A distribution box has to hang beside a motor on a robot's elbow, but the only fixing face is in front of it. Design the piece that joins them. Coordinates are x forward and z up from the elbow axis, in mm.

- Fixing pad on the casting: x 240 to 284, z 320 to 388, with M8 threads at (255, 336), (273, 336) and (271, 372).
- Box: 0.9 kg, flange from x 71 to 238 and z 370 to 438, four M5 screws at x 78 and 231, z 378 and 430. The flange is 4 mm thick.
- The motor lies behind x 240, up to z 385, and comes within 3 mm of the plane of the pad's face. No contact.
- The conduit enters the box at x 84 and may pull 100 N sideways.
- Splashes and weld spatter.
- 300 a year.

The conduit pulls some 150 mm behind the fixing, so sideways stiffness decides the thickness. A flat plate of 7.94 mm mild steel is laser cut, tapped, tumbled and painted.

At the front pair of box screws, 100 N on a 147 mm lever bends a section 82 mm high less two 5 mm holes: 14,700 / (72 × 7.94² / 6) = 19 MPa. The rear end moves about 0.2 mm. A 3 mm sheet would move over 3 mm at every such pull.

Nuts for the lower box screws would have to be held beside the motor, so the four M5 threads are cut in the plate itself, which gives them nearly 8 mm of length.

The plate runs from x 68 to 286 and z 358 to 440, behind the whole flange. In front, a tab drops to z 323 to reach the lower pad screws. Three 9 mm holes take the M8 screws, and all corners are rounded by 6 mm.

CAD program (CadQuery, mm):

```python
"""Box plate. Here x and y are the brief's x and z, from the elbow axis; the box lies on the face at z = 0, and the other face lies on the pad."""

import cadquery as cq


def grid(xs, ys):
    return tuple((x, y) for x in xs for y in ys)


CLEAR = {3: 3.4, 4: 4.5, 5: 5.5, 6: 6.6, 8: 9, 10: 11, 12: 13.5, 16: 17.5}  # ISO 273
PLATE = 7.94
BOX_PLATE, BOX_PLATE_TAB, BOX_PLATE_SPOTS = (68, 286, 358, 440), (242, 323), ((255, 336), (273, 336), (271, 372))
JUNCTION, JUNCTION_AT = (124, 64, 70), (160, 404)  # the harness's distribution box

JUNCTION_SPOTS = grid((-JUNCTION[0] / 2 - 20, JUNCTION[0] / 2 + 9), (-26, 26))
JUNCTION_HOLES = 5  # box screws, tap through

(x0, x1, z0, z1), (x, z) = BOX_PLATE, BOX_PLATE_TAB

plate = (
    cq.Workplane("XY")
    .polyline([(x0, z0), (x, z0), (x, z), (x1, z), (x1, z1), (x0, z1)])
    .close()
    .extrude(PLATE)
    .edges("|Z")
    .fillet(6)
    .faces(">Z")
    .workplane(origin=(0, 0, PLATE))
    .pushPoints(BOX_PLATE_SPOTS)
    .hole(CLEAR[8])
    .faces(">Z")
    .workplane(origin=(*JUNCTION_AT, PLATE))
    .pushPoints(JUNCTION_SPOTS)
    .hole(JUNCTION_HOLES)
)

result = plate
```
